- Job: give a rubber lip seal a running surface on a small input shaft of a robot's wrist. Grease is on one side, a dry toothed belt on the other.
- Shaft: 8 mm, up to 5,667 rpm.
- Datum: the outer face of the shaft's ball bearing. Its inner ring is 10.6 mm across at that face, and its standing outer ring begins at 11 mm.
- A pulley hub with a 12 mm nose stands 4.5 mm from the datum. An end screw clamps hub, this part and inner ring together.
- Seal: 12 x 20 x 4 mm. Its lip touches between 2.0 and 2.6 mm from the datum. It is in its housing first, and this part is pushed in through it, bearing end first.
- 3,000 a year.

The seal fixes the running diameter at 12 mm, the shaft the bore at 8 mm and the clamped gap the length at 4.5 mm. What remains is the end at the bearing. A plain 12 mm face would rub on the outer ring, which begins at 11 mm. So the first 0.3 mm is turned down to 10.5 mm, which bears on the inner ring alone. From there a cone widens to the full diameter at 1.6 mm, short of the lip's track at 2.0 mm. Where the cone passes 11 mm across, it is 0.7 mm clear of the outer ring.

At 5,667 rpm the lip slides at π × 0.012 × 5,667 / 60 = 3.6 m/s, and dust from the belt may reach it, so a soft surface would wear a groove. The sleeve is turned and reamed from C45, hardened to 52 HRC, and plunge-ground where the lip runs. A plunge cut leaves no spiral marks that could pump grease out. Edges have 0.2 mm chamfers. At a 12 mm shoulder that would be too little: the free lip is roughly 11 mm across and the chamfer would start at 11.6 mm, so the shoulder could cut or fold the lip as it is pushed through. The cone takes the shoulder's place. It is smooth, stands at 30° to the axis and starts at 10.5 mm, which enters the free lip before it stretches it. The wall, 1.25 mm at its thinnest, carries only the end screw's clamping force.

The part in build123d (millimetres):

```python
"""Seal sleeve."""

from collections import namedtuple
from functools import cache
from build123d import *

Servo = namedtuple("Servo", "square pilot pcd screw plate frame brake encoder encoder_d collar shoulder shaft tip key end_screw seal")
SERVO_100 = Servo(60, 50, 70, 4, 6, 48, 22, 22, 40, 12, 12, 8, 24, 2, 3, (12, 20, 4))
SHAFT_BEARING = (8, 16, 5)
INPUT_SEAL, SEAL_SLEEVE_L = SERVO_100.seal, 4.5  # between each greased gear and its dry belt
SPACER_D = 10.5


def spun(profile, place=Location()):
    """A solid of revolution from (radius, height) points."""
    points = [(r, 0, z) for k, (r, z) in enumerate(profile) if (r, z) != profile[k - 1]]
    return place * Solid.revolve(Face(Wire.make_polygon(points)), 360, Axis.Z)


Turned = namedtuple("Turned", "start outside inside edge", defaults=[(), 0.3])


def contour(shape, inside=False):
    """The (radius, z) points of a turned piece's outside or bore, with a chamfer on each edge that stands out."""
    steps, sign = (shape.inside, -1) if inside else (shape.outside, 1)
    points, z = [], shape.start
    for k, (d, end) in enumerate(steps):
        r, c, drilled = d / 2, shape.edge * (d > 0), inside and d < 15
        before = c * (k == 0 or not drilled and sign * (d - steps[k - 1][0]) > 2 * c)
        after = c * (k == len(steps) - 1 or not drilled and sign * (d - steps[k + 1][0]) > 2 * c)
        points += [(r - sign * before, z), (r, z + before), (r, end - after), (r - sign * after, end)]
        z = end
    return list(dict.fromkeys(points))


def turned(shape):
    return spun(contour(shape) + (contour(shape, True) or [(0, shape.start), (0, shape.outside[-1][1])])[::-1])


LEAD_CONE = (0.3, 1.6)  # where it starts and ends; smooth, 30 degrees to the axis, it opens the seal's lip
SEAL_SLEEVE = Turned(0, ((SPACER_D, LEAD_CONE[0]), (INPUT_SEAL[0], SEAL_SLEEVE_L)), ((SHAFT_BEARING[0], SEAL_SLEEVE_L),), 0.2)  # the seal's lip runs on it


@cache
def make_seal_sleeve():
    with BuildPart() as sleeve:
        add(turned(SEAL_SLEEVE))
        r, (start, end) = INPUT_SEAL[0] / 2, LEAD_CONE
        add(spun([(SPACER_D / 2, start), (r + 1, start), (r + 1, end), (r, end)]), mode=Mode.SUBTRACT)
    return sleeve.part


result = make_seal_sleeve()
```
